A small gear train turns the side brush of a robot vacuum, and this piece closes it and carries the upper ends of its axles. Take x from the brush axis toward the motor and z from the floor. The case's rim is at z 26.2, a slot shape with ends of 12.7 mm radius round x 0 and 40.5. Its screws, 2 mm, are at x −14 and 50.8. The brush gear has a 3.8 mm journal ending at z 26.0. Steel pins of 2 mm stand at x 13.5 and 27, with tops at z 25.6 and 27.6. Gears fill the case up to z 23.3 round the first pin and 25.9 round the second. Mould gates leave small stubs on the journal's end and 2.6 mm off the second pin's axis. At the brush's 60 mN m peak, the brush gear and the first pin are pushed sideways by about 6 and 7.5 N. The housing above is at z 30, but at the motor end a ledge of it at z 28 reaches 1.4 mm in over one long edge of this piece. Needed: 60,000 a year.

The bearing ends must stay in line with the case, so they are moulded into one plate. I choose PA6, which runs well against a turning journal, and injection mould it 1.5 mm thick.

A ring of 3.95 mm bore hangs down to z 23.7 round the journal. That gives it 2.3 mm of bearing length and still clears the gear below by 0.4 mm.

The first pin ends below the rim, so a 4.2 mm stud reaches down to hold it. The second pin stands higher, because its gear leaves no room for a stud. Its hole goes up through the plate, and a raised cap of 1.1 mm closes it. Both holes are 2.06 mm and blind, so the pins can't climb out.

Pockets 0.6 mm deep over the journal and round the second pin clear the gate stubs. An ear carries the screw at x −14, outside the case's round end.

CAD program (build123d, mm):

```python
"""Gearbox cover."""

import math
from build123d import *

THIN = 1.5
GATE_ROOM = 0.6  # depth of the pockets that clear a neighbour's gate vestige
CUT = Mode.SUBTRACT
SMALL_CLEAR = 2.2
SMALL_BOSS = 4.4
MODULE = 0.5
PINION_TEETH = 12
WHEEL_TEETH = 42
CENTRES = MODULE * (PINION_TEETH + WHEEL_TEETH) / 2
GEAR_FACE, GEAR_STEP, GEAR_PIN, PIN_FEET = 2.2, 2.6, (2, 10), (15.6, 17.6)
CASE_Z = (16.6, 18.1, 26.2)
CASE_R = 12.9
GEAR_Z = [CASE_Z[1] + 0.4 + k * GEAR_STEP for k in range(3)]
CASE_SCREWS = [(-14, 0), (50.8, 0)]
JOURNAL_GATE_D, GEAR_GATE_R = 1.6, 2.6  # the gate on the brush gear's journal; how far off its axis a compound gear is gated
CENTRE = [(0, 0)]


def discs(points, d):
    with BuildSketch() as s:
        with Locations(*[p[:2] for p in points]):
            Circle(d / 2)
    return s.sketch


def slot(a, b, width):
    with BuildSketch() as s:
        with Locations(((a[0] + b[0]) / 2, (a[1] + b[1]) / 2)):
            SlotCenterToCenter(math.dist(a, b), width, rotation=math.degrees(math.atan2(b[1] - a[1], b[0] - a[0])))
    return s.sketch


def block(sketch, z0, z1, mode=Mode.ADD):
    """Straight extrusion."""
    extrude(Pos(0, 0, z0) * sketch, amount=z1 - z0, dir=(0, 0, 1), mode=mode)


def case_outline(inset=0):
    return slot((0, 0), (3 * CENTRES, 0), 2 * (CASE_R - inset))


rim = CASE_Z[2]
with BuildPart() as p:
    block(case_outline(0.1) + discs(CASE_SCREWS[:1], SMALL_BOSS), rim, rim + THIN)
    block(discs(CENTRE, 6.4) - discs(CENTRE, 3.95), GEAR_Z[2], rim)
    ring = discs([(2 * CENTRES, 0)], 2 * GEAR_GATE_R + 1.6) - discs([(2 * CENTRES, 0)], 2 * GEAR_GATE_R - 1.6)
    block(discs(CENTRE, JOURNAL_GATE_D + 0.8) + ring, rim, rim + GATE_ROOM, CUT)  # over the gates of the gears
    block(discs([(CENTRES, 0)], 4.2), GEAR_Z[1] + GEAR_FACE + 0.2, rim)
    block(discs([(2 * CENTRES, 0)], 4.6), rim + THIN, rim + THIN + 1.1)
    for k, foot in enumerate(PIN_FEET, 1):
        block(discs([(k * CENTRES, 0)], GEAR_PIN[0] + 0.06), GEAR_Z[1], foot + GEAR_PIN[1] + 0.1, CUT)
    block(discs(CASE_SCREWS, SMALL_CLEAR), rim, rim + THIN, CUT)

result = p.part
```
